A tension spring steers the front wheels of our pallet wrapper. Its fixed end is an M10 eye bolt, which must be held under the deck and be adjustable along its own axis with a nut on each side. Please design the piece that holds it.

The bolt's axis runs fore and aft, 28.5 mm below the underside of the steel deck. The spring pulls forward with up to 750 N at full steering lock and never lets go entirely. The deck has large windows ahead and behind; between them is a solid strip 85 mm long in the direction of the pull. The nuts are 16 mm across flats. Indoors, dry. One per machine, 300 a year.

The pull is square to the plate and 28.5 mm from the deck, so the lug is a short cantilever: 750 × 28.5 = 21,400 N·mm at the weld. I use 9.53 mm S235 plate, 70 mm wide at the deck. Its section modulus is 70 × 9.53² / 6 = 1,060 mm³, which gives 20 MPa. That low stress suits a weld under a load that never goes away.

Below, the plate tapers to a 40 mm end with rounded corners. That still seats the M10 nuts fully and leaves 14.5 mm under the hole. The hole is 11 mm, plain, so the eye bolt slides through and its two nuts set the spring.

It is a flat laser-cut blank with no bends, welded to the solid strip of the deck.

The part in CadQuery (millimetres):

```python
"""Spring lug. The origin is on the eye bolt's axis, in the plate's front face; +x is forward and +z is up.
The deck's underside is at z = 28.47. DECK_Z, UNDER_DECK and SPRING_Z are heights above the floor."""

import cadquery as cq

PLATE10 = 9.53
CLEAR = {3: 3.4, 4: 4.5, 5: 5.5, 6: 6.6, 8: 9, 10: 11, 12: 13.5}  # ISO 273 medium
DECK_Z = 338
UNDER_DECK = DECK_Z - PLATE10
SPRING_Z = 300

lug = (
    cq.Workplane("YZ", origin=(-PLATE10, 0, 0))
    .polyline([(-35, UNDER_DECK - SPRING_Z), (-20, -20), (20, -20), (35, UNDER_DECK - SPRING_Z)])
    .close()
    .extrude(PLATE10)
    .edges("|X")
    .edges("<Z")
    .fillet(8)
    .faces(">X")
    .workplane(origin=(0, 0, 0))
    .hole(CLEAR[10])
)

result = lug
```
